This part ends the inner half of a spray drone's folding arm. Datum: joint face x = 0 on the tube's axis, x outward, y toward the lock, z up.

- Inner tube: 40 mm outside, ending at x = -23.
- Hinge pin: 6 mm, vertical at (-7, -30), shoulder 40 mm long. Its tongue is 22 mm high and needs 0.7 mm more for a wave washer. At 114° of fold the tongue's heel must stop at y = -22.7.
- Lock link: M5 screw on a vertical 9 mm barrel, 36 mm long, at (-11, 33). Shut, it points 5.75° toward +y; it swings 36° further and must stop there.
- Mating face: 50 mm across, with a conical recess 37.5 mm wide, 30° to the axis. It bears only on two lands, at top and bottom just on the hinge's side of the axis and outside a 44 mm circle; elsewhere it is set back 0.3 mm. An O-ring 38 × 1.5 seals it, across that gap.
- Cables need 30 mm.

Loads: 70 N·m upward bending, 1.7 kN on the link, 2.7 kN on the pin. Mud and spray. 9,000 a year.

Two lugs, a sleeve and a cable passage in one piece, 9,000 times a year, suit a die casting. Two side cores form the bores; milling then finishes only what fits or seals. It is painted.

The sleeve is 45 mm outside and takes 55 mm of bonded tube. Four rivet holes lie at its sides, near the neutral axis of upward bending. The flange grows to 50 mm to match the mating face.

The hinge lugs end at ±20 mm to suit the pin's shoulder, with a slot 22.7 mm high between them. Its milled floor is the fold stop. On the other side, a lug 36 mm high carries the barrel above and below a narrow pocket for the link. A nib on that lug ends the link's swing.

A 37 mm spigot, 3 mm high and tapered by 30°, guides the faces together with 0.25 mm of play. The O-ring's groove is slightly larger than the ring, so the stretched ring stays put when the joint is open.

CAD program (FreeCAD, mm):

```python
"""Fixed knuckle."""

import math
import FreeCAD as App
import Part
from FreeCAD import Vector

PIVOT = (-7, -30)
PIN_D, PIN_LUG_R, PIN_LUG_H = 6, 7, 20
TONGUE_H = 10
SLOT_FLOOR = PIVOT[1] + PIN_LUG_R + 0.3
BUSH_FLANGE = (11, 1)
SLOT_Z = (-TONGUE_H - BUSH_FLANGE[1], TONGUE_H + BUSH_FLANGE[1] + 0.7)      # the wave washer presses from 0.5 to 0.9
SLEEVE_D, SLEEVE_L, FLANGE_L = 45, 78, 20       # fixed knuckle
BANDS, BAND_W, BAND_H = (-73, -48), 6, 0.8
COLLAR_D = 50
SOCKET_D, SOCKET_L = 40.15, 55                  # bonded seat of a tube
CABLE_BORE = 30
SPIGOT_D = 37
SPIGOT_H = 3
SPIGOT_TAPER = 30
GROOVE_D, GROOVE_W, GROOVE_DEPTH = 41, 2, 0.85  # an O-ring 38 x 1.5, stretched so that it stays when folded
STOCK, DRAFT, BLEND, GATE_X = 0.4, 1.5, 1, -26
RIVET_HOLE = 4.1
INNER_RIVETS = (-62, -34)
BARREL, BARREL_D, BARREL_LUG_R, BARREL_H = (-11, 33), 9, 9.5, 18
BARREL_LEAD = 0.5
POCKET_R, STOP_R = 7.2, 10.5    # room round the barrel; reach of the nib that ends the link's swing
LINK_D = 5
LINK_SWING = 36
KEEPER_X = 6.5
SADDLE_T = 1.3
CAM_R = 9.5
CAM_THROW = 1.5
LEVER_PIN = (KEEPER_X + SADDLE_T + CAM_R + CAM_THROW, 36)
LINK_LEAN = math.degrees(math.atan2(LEVER_PIN[1] - BARREL[1], LEVER_PIN[0] - BARREL[0]))


def tan(degrees):
    return math.tan(math.radians(degrees))


def turned(x, y, degrees):
    c, s = math.cos(math.radians(degrees)), math.sin(math.radians(degrees))
    return x * c - y * s, x * s + y * c


def lathe(points):
    """A body of revolution about X: points are (x, radius)."""
    corners = [Vector(x, 0, radius) for x, radius in points]
    profile = Part.Face(Part.makePolygon(corners + corners[:1]))
    return profile.revolve(Vector(0, 0, 0), Vector(1, 0, 0), 360)


def bend_points(bend, inset, z):
    """Start, middle and end of a bend when its outline is drawn in by inset."""
    centre, radius, start, end = bend
    middle = (start + end) / 2
    if radius == 0 and end > start:     # an outer corner stays sharp
        reach = -inset / math.cos(math.radians(end - middle))
        return [Vector(*centre, z) + Vector(*turned(reach, 0, middle))] * 3
    return [Vector(*centre, z) + Vector(*turned(radius - inset, 0, a)) for a in (start, middle, end)]


def drafted(outline, height, angle=DRAFT):
    """An outline raised to both sides of its plane, with draft from there.

    The outline is a list of bends, anticlockwise, with straight lines between those that don't touch.
    A bend is (centre, radius, angle of the outward normal before it, and after it).
    """
    inset = height * tan(angle)
    faces = []
    for z in (height, -height):
        rim = []
        for before, bend in zip(outline[-1:] + outline[:-1], outline):
            low, high = bend_points(bend, 0, 0), bend_points(bend, inset, z)
            last_low, last_high = bend_points(before, 0, 0)[2], bend_points(before, inset, z)[2]
            if last_low.distanceToPoint(low[0]) > 1e-6:
                faces.append(Part.Face(Part.makePolygon([last_low, low[0], high[0], last_high, last_low])))
                rim.append(Part.makeLine(last_high, high[0]))
            if high[0] != high[2]:
                centre, radius, start, end = bend
                i = 0 if end > start else 2
                side = Part.makeLine(low[i], high[i])
                faces.append(side.revolve(Vector(*centre, 0), Vector(0, 0, 1), abs(end - start)))
                rim.append(Part.Arc(*high).toShape())
        faces.append(Part.Face(Part.Wire(rim)))
    skin = Part.makeCompound(faces)
    skin.sewShape()
    solid = Part.Solid(skin.Shells[0])
    if solid.Volume < 0:
        solid.reverse()
    return solid


def lug(centre, radius, corners):
    """A round-ended lug: the circle, and the tangents from it to the two corners."""
    touch = []
    for (x, y), s in zip(corners, (1, -1)):
        reach, way = math.dist((x, y), centre), math.degrees(math.atan2(y - centre[1], x - centre[0]))
        spread = math.degrees(math.acos(radius / reach))
        touch.append(way + s * spread)
    first, last = corners
    root = math.degrees(math.atan2(first[1] - last[1], first[0] - last[0])) - 90
    return [(first, 0, root, touch[0]), (centre, radius, touch[0], touch[1] + 360), (last, 0, touch[1] + 360, root + 360)]


def with_lug(body, outline, height, way):
    """The body with a lug on its flange, blended where the lug's flat sides run into the flange."""
    body = body.fuse(drafted(outline, height)).removeSplitter()
    y = way * math.sqrt((COLLAR_D / 2) ** 2 - height ** 2)
    roots = [e for e in body.Edges
             if abs(abs(e.CenterOfMass.z) - height) < 0.01 and abs(e.CenterOfMass.y - y) < 0.01]
    return body.makeFillet(BLEND, roots)


def rounded_rectangle(at, z, length, width, radius):
    corners = []
    for sx, sy, start in ((1, 1, 0), (-1, 1, 90), (-1, -1, 180), (1, -1, 270)):
        centre = Vector(at[0] + sx * (length / 2 - radius), at[1] + sy * (width / 2 - radius), z)
        corners.append([centre + Vector(*turned(radius, 0, start + a)) for a in (0, 45, 90)])
    edges = []
    for before, corner in zip(corners[-1:] + corners[:-1], corners):
        edges += [Part.makeLine(before[2], corner[0]), Part.Arc(*corner).toShape()]
    return Part.Wire(edges)


def savers(at, length, width, top, floor):
    """Pockets above and below that keep the root of a lug thin."""
    height = top - floor + 1
    grow = height * tan(3)
    pocket = Part.makeLoft([rounded_rectangle(at, floor, length, width, 1.2),
                            rounded_rectangle(at, floor + height, length + 2 * grow, width + 2 * grow, 1.2 + grow)], True, True)
    pocket = pocket.makeFillet(BLEND, [e for e in pocket.Edges if e.CenterOfMass.z < floor + 0.01])
    return [pocket, pocket.mirror(Vector(0, 0, 0), Vector(0, 0, 1))]


def socket_cut(mouth, way):
    """The bored seat of a tube, with its lead-in."""
    r = SOCKET_D / 2
    return lathe([(mouth, 0), (mouth, r + 0.6), (mouth + way * 0.6, r), (mouth + way * SOCKET_L, r), (mouth + way * SOCKET_L, 0)])


NIB = turned(STOP_R, 0, LINK_LEAN + LINK_SWING + math.degrees(math.asin(LINK_D / 2 / STOP_R)))


def from_barrel(x, y):
    return BARREL[0] + x, BARREL[1] + y


def barrel_lug():
    """The lug of the link's barrel, with the nib on which the open link stops."""
    first, (centre, r, start, end), last = lug(BARREL, BARREL_LUG_R, [(-2, 14), (-19, 14)])
    tip, heel = (NIB[0], NIB[1] + 2.5), turned(BARREL_LUG_R - 0.2, 0, 105)
    normal = math.degrees(math.atan2(tip[1] - heel[1], tip[0] - heel[0])) + 90      # of the nib's outer side
    # where the nib's two sides leave the circle
    front = math.degrees(math.acos(tip[0] / r))
    back = normal - math.degrees(math.acos(turned(*tip, -normal)[0] / r))
    return [first,
            (centre, r, start, front),
            (from_barrel(*turned(r, 0, front)), 0, front, 0),
            (from_barrel(*tip), 0, 0, normal),
            (from_barrel(*turned(r, 0, back)), 0, normal, back),
            (centre, r, back, end),
            last]


def link_pocket():
    """Room for the link between the barrel's two bearings."""
    points = [(0, -POCKET_R), (1 - BARREL[0], -POCKET_R - 0.5), (1 - BARREL[0], NIB[1] + 1), NIB, turned(POCKET_R, 0, 103)]
    points = [Vector(*from_barrel(*p), -5) for p in points]
    arc = Part.Arc(points[-1], Vector(*from_barrel(-POCKET_R, 0), -5), points[0]).toShape()
    pocket = Part.Face(Part.Wire([arc] + Part.makePolygon(points).Edges)).extrude(Vector(0, 0, 10))
    wedge = [Vector(x, 0, z) for x, z in ((-20, -2.7), (1, -3.4), (1, 3.4), (-20, 2.7), (-20, -2.7))]
    return pocket.common(Part.Face(Part.makePolygon(wedge)).extrude(Vector(0, 60, 0)))


def fixed_casting():
    r, flange, spigot = SLEEVE_D / 2, COLLAR_D / 2, SPIGOT_D / 2 + STOCK
    bands = [p for x in BANDS for p in ((x - BAND_W / 2 - 1, r), (x - BAND_W / 2, r + BAND_H), (x + BAND_W / 2, r + BAND_H), (x + BAND_W / 2 + 1, r))]
    body = lathe([(-SLEEVE_L, 0), (-SLEEVE_L, r - 0.4), (-SLEEVE_L + 0.4, r), *bands, (-FLANGE_L - 2.5, r), (-FLANGE_L, flange), (STOCK, flange),
                  (STOCK, spigot - STOCK * tan(SPIGOT_TAPER)), (SPIGOT_H, spigot - SPIGOT_H * tan(SPIGOT_TAPER)), (SPIGOT_H, 0)])
    body = with_lug(body, lug(PIVOT, PIN_LUG_R, [(-18, -12), (-0.5, -12)]), PIN_LUG_H, -1)
    body = body.fuse(Part.makeBox(7, 1.2, 3, Vector(GATE_X - 3.5, -r - 0.6, -1.5))).removeSplitter()    # gate pad
    body = with_lug(body, barrel_lug(), BARREL_H, 1)
    body = body.cut(lathe([(-SLEEVE_L, 0), (-SLEEVE_L, 19.8), (-5, 18.8), (-4.2, 18.6), (-3.6, 18), (-2, CABLE_BORE / 2), (SPIGOT_H, CABLE_BORE / 2 + 0.3), (SPIGOT_H, 0)]))
    body = body.cut(link_pocket())
    for pocket in savers((-9.5, 23.5), 8, 3.4, BARREL_H, 7) + savers((-9.5, -20.5), 8, 3, PIN_LUG_H, 14.5):
        body = body.cut(pocket)
    return body.removeSplitter()


inner, outer, spigot = GROOVE_D / 2 - GROOVE_W / 2, GROOVE_D / 2 + GROOVE_W / 2, SPIGOT_D / 2
knuckle = fixed_casting()
knuckle = knuckle.cut(socket_cut(-SLEEVE_L, 1))
knuckle = knuckle.cut(lathe([(0, spigot), (0, inner), (-GROOVE_DEPTH, inner), (-GROOVE_DEPTH, outer), (0, outer), (0, 28), (4, 28), (4, spigot - 4 * tan(SPIGOT_TAPER))]))
knuckle = knuckle.cut(Part.makeBox(40, 20, SLOT_Z[1] - SLOT_Z[0], Vector(-30, SLOT_FLOOR - 20, SLOT_Z[0])))
knuckle = knuckle.cut(Part.makeCylinder(PIN_D / 2, 2 * PIN_LUG_H + 2, Vector(*PIVOT, -PIN_LUG_H - 1)))
knuckle = knuckle.cut(Part.makeCylinder(BARREL_D / 2, 2 * BARREL_H + 2, Vector(*BARREL, -BARREL_H - 1)))
knuckle = knuckle.cut(Part.makeCone(BARREL_D / 2 + BARREL_LEAD, BARREL_D / 2, BARREL_LEAD, Vector(*BARREL, BARREL_H), Vector(0, 0, -1)))
for x in INNER_RIVETS:
    knuckle = knuckle.cut(Part.makeCylinder(RIVET_HOLE / 2, COLLAR_D, Vector(x, -COLLAR_D / 2, 0), Vector(0, 1, 0)))

result = knuckle.removeSplitter()
Part.show(result)
```
